One chamber of a stacked culture flask: it holds medium over a cell-bearing film and supports the next film above an air gap.

- Datum: film's upper face z = 0, far end y = 0, centre x = 0. The trays repeat every 5.076 mm, including the 0.076 mm polystyrene film, which is laser welded underneath.
- Below: 5 mm sockets, 1.8 mm deep, at (0, 49) and (0, 104), and edge notches of 4.5 mm radius, 1.8 mm deep, at y = 49 and 104 on both sides and x = ±27.5 on the end. Bonded there; no adhesive may be wetted.
- At y = 152: a welded plate with 16.6 × 2.3 mm slots at x = ±49, z = 2.1, for medium and air. In one layer, its 2 mm pegs enter 1.5 mm at x = -30 and 10, z = 2.1.
- Growth area at least 166 cm²; medium 2.5 to 3.2 mm deep.
- Pressure 2 kPa. Sides gripped at 120 to 121 mm.
- 2,700,000 a year, at most four a shot.

At 2.7 million a year this is a four-cavity injection moulding. Medical polystyrene is clear and welds to the film.

Of the 5 mm height, 2.95 mm is chamber, 1.2 mm roof and 0.85 mm air gap. The walls are 1.2 mm too, wide enough to weld the film in one unbroken line. About 770 domes on the roof, 4.5 mm apart, carry the next film; their nearly flat tips spread its load. Air enters between stand-offs on three sides.

Two posts end in 4.9 mm spigots, and a lip lines each notch. Both reach 1.6 mm down, so the adhesive stays outside the film's seal. The posts are bored 3 mm from below, which takes plastic out of their thick middle.

The neck end is a 4 mm header, cored by four pockets. Two ports, 16 × 1.7 mm, pass it level with the chamber's roof, where air collects. One slide forms them, the flat end face and the peg holes, which open into dry pockets.

The part in CadQuery (millimetres):

```python
"""Layer tray."""

from math import cos, dist, radians, sin, tan
import cadquery as cq

width, length, corner_r = 120.5, 152, 10
wall, draft, root_r = 1.2, 1, 0.4
chamber_h, air_gap = 2.95, 0.85  # ten chambers and the manifold hold 560 ml
tray_h = chamber_h + wall + air_gap
post_ys = (49, 104)  # posts and side notches
post_d, post_rib_span = 8, 12
floor_play = 0.2
fit, lead_in = 0.05, 0.4  # round a peg, and at its tip
socket_d, lap = 5, 1.6  # spigots and notch lips reach this far down past the film
socket_h, spigot_d, spigot_bore = lap + floor_play, socket_d - 2 * fit, 3
end_notch_x, notch_r, notch_depth, notch_blend = 27.5, 4.5, 1.8, 2
notch_lip_t, notch_lip_arc, notch_lip_gap = 0.8, 70, 0.1  # a lip lines each notch, and laps the tray below
notch_land, corner_land, header_land = 12, 12, 9  # lengths of the stand-offs; air enters between them
header_w, pocket_pitch, pockets = 4, 20, 4
header_y = length - header_w
port_x, port_w, port_h = 49, 16, 1.7  # one port for liquid and one for air in each header
port_z, port_l = chamber_h - port_h / 2, 4.5
pilot_xs = (-30, 10)
pilot_d = 2
dome_d, dome_pitch, dome_columns, dome_rows, field_y = 2, 6.35, 18, 23, 76
tip_r, tip_arc = 20, 1.5  # a nearly flat tip spreads the film's load; the flanks are straight
well_d, well_h = 2.4, 0.2  # a round mark in the middle of each tray
manifold_r = 1
posts = [(0, y) for y in post_ys]
notch_out = notch_r - notch_depth
notches = [(s * (width / 2 + notch_out), y) for s in (-1, 1) for y in post_ys] + [(s * end_notch_x, -notch_out) for s in (-1, 1)]
notch_ways = (0, 0, 180, 180, 90, 90)


def plan(inset, end):
    """A layer's outline, set in by inset, from the far end to y = end."""

    def at_mouth(v):
        return any(dist((v.X, v.Y), n) < notch_r + inset + 0.1 for n in notches)

    return (
        cq.Sketch()
        .push([(0, (inset + end) / 2)])
        .rect(width - 2 * inset, end - inset)
        .reset()
        .vertices("<Y")
        .fillet(corner_r - inset)
        .reset()
        .push(notches)
        .circle(notch_r + inset, mode="s")
        .reset()
        .clean()
        .vertices()
        .filter(at_mouth)
        .fillet(notch_blend - inset)
        .reset()
        .vertices(">Y")
        .fillet(manifold_r)
        .reset()
    )


def notch_arcs(thickness, h):
    """A round-ended strip in each notch, from the face of its lip inward, drafted from z = 0 to z = h."""
    radius = notch_r - notch_lip_gap - notch_lip_t + thickness / 2
    half = notch_lip_arc / 2

    def at(r, angle):
        return (r * cos(radians(angle)), r * sin(radians(angle)))

    def outline(t, z):
        inner, outer = radius - t / 2, radius + t / 2
        return (
            cq.Workplane(origin=(0, 0, z))
            .moveTo(*at(inner, -half))
            .threePointArc(at(inner, 0), at(inner, half))
            .tangentArcPoint(at(outer, half), relative=False)
            .threePointArc(at(outer, 0), at(outer, -half))
            .tangentArcPoint(at(inner, -half), relative=False)
            .close()
            .val()
        )

    end_thickness = thickness - 2 * abs(h) * tan(radians(draft))
    strip = cq.Solid.makeLoft([outline(thickness, 0), outline(end_thickness, h)], True)
    return cq.Workplane().newObject(
        [strip.moved(cq.Location((x, y, 0), (0, 0, 1), way)) for (x, y), way in zip(notches, notch_ways)]
    )


def peg(d, h):
    """A drafted peg with a lead-in, hanging from z = 0."""
    return cq.Workplane().circle(d / 2).extrude(-h, taper=draft).faces("<Z").edges().chamfer(lead_in)


def deck(height):
    """A drafted slab with lips in its notches, its top sunk by the air gap between stand-offs, header and post rings.

    The sockets' floors and the lips' ends lie socket_h below the top.
    """
    slab = cq.Workplane().placeSketch(plan(0, length + header_w)).extrude(height, taper=draft)
    # end face, welded to the grid
    slab = slab.cut(cq.Workplane("XZ", origin=(0, length, 0)).rect(2 * width, 4 * height).extrude(-2 * header_w))

    roof = cq.Workplane(origin=(0, 0, height - air_gap))
    sink = roof.placeSketch(plan(wall, header_y)).extrude(air_gap)
    half = notch_land / 2
    for a, b in ((corner_land, post_ys[0] - half), (post_ys[0] + half, post_ys[1] - half), (post_ys[1] + half, length - header_land)):
        sink = sink.union(roof.moveTo(0, (a + b) / 2).rect(width + 2, b - a).extrude(air_gap))
    a, b = end_notch_x + half, width / 2 - corner_land
    sink = (
        sink.union(roof.rect(2 * end_notch_x - notch_land, 4 * wall).extrude(air_gap))
        .union(roof.rarray(a + b, 1, 2, 1).rect(b - a, 4 * wall).extrude(air_gap))
        .cut(roof.pushPoints(posts).circle(post_d / 2).extrude(air_gap))
        .cut(roof.pushPoints(posts).rect(post_rib_span, wall).extrude(air_gap))
        .cut(roof.pushPoints(posts).rect(wall, post_rib_span).extrude(air_gap))
    )

    lips = notch_arcs(2 * (notch_lip_t + notch_lip_gap), height - socket_h)
    sockets = cq.Workplane(origin=(0, 0, height)).pushPoints(posts).circle(socket_d / 2).extrude(-socket_h, taper=draft)
    well = cq.Workplane(origin=(0, field_y, height - air_gap)).circle(well_d / 2).extrude(-well_h, taper=draft)
    return slab.cut(sink).union(lips).cut(sockets).cut(well)


def with_domes(tray, height):
    """Adds the film supports, level with the stand-offs: two square grids, one in the other's gaps."""

    def on_tip(angle):
        return (tip_r * sin(radians(angle)), air_gap - tip_r + tip_r * cos(radians(angle)))

    dome = (
        cq.Workplane("XZ")
        .moveTo(0, air_gap)
        .threePointArc(on_tip(tip_arc / 2), on_tip(tip_arc))
        .bezier([on_tip(tip_arc), (dome_d / 2, 0)])
        .lineTo(0, 0)
        .close()
        .revolve(360, (0, 0, 0), (0, 1, 0))
        .val()
    )
    field = [
        ((i - (dome_columns - k - 1) / 2) * dome_pitch, field_y + (j - (dome_rows - k - 1) / 2) * dome_pitch)
        for k in (0, 1)
        for i in range(dome_columns - k)
        for j in range(dome_rows - k)
    ]
    clear = [p for p in field if all(dist(p, post) > (post_rib_span + dome_d) / 2 for post in posts)]
    domes = (
        cq.Workplane(origin=(0, 0, height - air_gap))
        .pushPoints(clear)
        .eachpoint(lambda loc: dome.moved(loc), True)
    )
    lanes = (
        cq.Workplane(origin=(0, field_y, height - air_gap - well_h))
        .pushPoints([(s * (k + 0.25) * dome_pitch, 0) for s in (-1, 1) for k in range(1, dome_columns // 2)])
        .box(dome_pitch, dome_rows * dome_pitch, well_h, centered=(True, True, False), combine=False)
    )
    # the flush lanes keep the roof in narrow faces, each with few domes
    return tray.union(lanes.add(domes), clean=False)


def ports():
    """The two ways through a header: level with the chamber's roof, and widening toward the grid."""
    flare = 2 * port_l * tan(radians(draft))
    return (
        cq.Workplane("XZ", origin=(0, length, port_z))
        .rarray(2 * port_x, 1, 2, 1)
        .rect(port_w + flare, port_h + flare)
        .extrude(port_l, taper=draft)
    )


def pilot_holes():
    """For the grid's pegs: through a header's outer wall into its dry pockets."""
    return (
        cq.Workplane("XZ", origin=(0, length, port_z))
        .pushPoints([(x, 0) for x in pilot_xs])
        .circle(pilot_d / 2 + fit)
        .extrude(wall + floor_play, taper=draft)
    )


def chamber_tray(height):
    """The roof and walls of one chamber, open toward its film."""
    chamber = (
        cq.Workplane()
        .placeSketch(plan(wall, header_y))
        .extrude(chamber_h, taper=draft)
        .faces(">Z")
        .edges()
        .fillet(root_r)
    )
    tray = deck(height).cut(chamber).union(notch_arcs(notch_lip_t, -lap))

    cone = cq.Solid.makeCone(post_d / 2, post_d / 2 + chamber_h * tan(radians(draft)), chamber_h)
    post = cq.Workplane(obj=cone).union(peg(spigot_d, lap))
    for x, y in posts:
        tray = tray.union(post.translate((x, y, 0)))
    bores = (
        cq.Workplane(origin=(0, 0, -lap))
        .pushPoints(posts)
        .circle(spigot_bore / 2)
        .extrude(lap + height - socket_h - wall, taper=draft)
    )

    # pockets core the header from below
    cores = (
        cq.Workplane(origin=(0, header_y + header_w / 2, 0))
        .rarray(pocket_pitch, 1, pockets, 1)
        .rect(pocket_pitch - wall, header_w - 2 * wall)
        .extrude(height - wall, taper=draft)
    )
    return tray.cut(bores).cut(cores).cut(ports())


tray = chamber_tray(tray_h).cut(pilot_holes())

result = with_domes(tray, tray_h)
```
